- The inner half of a telescopic arm in a leg exerciser; its length suits the machine to the child's thigh.
- Datum: the end that sits in the hip block, in a bore of 14.1 mm, 25 mm deep. An M4 set screw presses from the side, 12.5 mm from the end, and must also fix the rod's rotation.
- The outer tube is 14.4 mm inside. At the longest setting its mouth is 93 mm from the datum and its bend starts at 221 mm. It slides 42 mm toward the datum.
- A 3 mm pin across the tube, parallel to the set screw and 166 mm from the datum at the longest setting, must end the travel both ways.
- An M6 clamping knob in the tube presses on the rod at 113 mm, and moves with the tube.
- Load: 225 N, acting 21 mm off the rod's axis at the block and 24 mm off it at the tube's mouth.
- Handled and wiped daily; 600 a year.

The travel has to end inside the telescope, where nothing can catch a finger. So the fixed pin runs in a closed slot through the rod. The slot is 4 mm wide and 45 mm long overall; with a 3 mm pin that gives exactly 42 mm.

The rod is 177 mm long. At the shortest setting the tube's bend begins 179 mm from the datum, so 2 mm is left. The slot starts 122.5 mm from the datum, beyond the knob's furthest place, so the knob always presses on whole tube.

Polished stainless tube, 14 mm with a 3 mm wall, is sawn to length. Bending at the tube's mouth is 225 x 24 / 241 = 22 MPa. A flat, 8 mm long and 0.5 mm deep, takes the set screw and clocks the slot to the pin. Slot and flat are milled in one set-up, which keeps them square to each other.

The model, in build123d:

```python
"""Rocker rod. The hip block's set screw bears on its flat, which clocks the slot."""

from build123d import *

SIDES = (-1, 1)
BLOCK_R = 17
BLOCK_SOCKET = 25
ROCKER_OFFSET = 20
ROCKER_ROD_WALL = 3
ROD_D = 14
ROCKER_ROD, ROCKER_TRAVEL = 177, 42  # the rockers close by this much for a shorter thigh
STOP_PIN, STOP_PIN_AT, ROCKER_SLOT, ROD_FLAT = 3, 158, 4, (8, 0.5)  # a cross pin in a slot of the rod ends that travel both ways


def brick(x, y, z, mode=Mode.ADD):
    """A block between pairs of coordinates."""
    with Locations((min(x), min(y), min(z))):
        Box(*(abs(b - a) for a, b in (x, y, z)), align=Align.MIN, mode=mode)


def straight_tube(d, wall, start, end):
    with BuildSketch(Plane.YZ.offset(start), mode=Mode.PRIVATE) as section:
        Circle(d / 2)
        Circle(d / 2 - wall, mode=Mode.SUBTRACT)
    extrude(section.sketch, end - start)


BLOCK_SET_SCREW = (-BLOCK_R + BLOCK_SOCKET / 2, ROCKER_OFFSET)
ROD_ROOT = BLOCK_SOCKET - BLOCK_R
ROD_SLOT = [-STOP_PIN_AT - ROD_ROOT + ROCKER_TRAVEL / 2 + s * (ROCKER_TRAVEL - ROCKER_SLOT + STOP_PIN) / 2 for s in SIDES]
ROD_FLAT_X = BLOCK_SET_SCREW[0] - ROD_ROOT

length, depth = ROD_FLAT
with BuildPart() as rod:
    straight_tube(ROD_D, ROCKER_ROD_WALL, -ROCKER_ROD, 0)
    with BuildSketch(Plane.XZ):
        with Locations((sum(ROD_SLOT) / 2, 0)):
            SlotCenterToCenter(ROD_SLOT[1] - ROD_SLOT[0], ROCKER_SLOT)
    extrude(amount=ROD_D, both=True, mode=Mode.SUBTRACT)
    brick((ROD_FLAT_X - length / 2, ROD_FLAT_X + length / 2), (ROD_D / 2 - depth, ROD_D), (-ROD_D, ROD_D), Mode.SUBTRACT)

result = rod.part
```
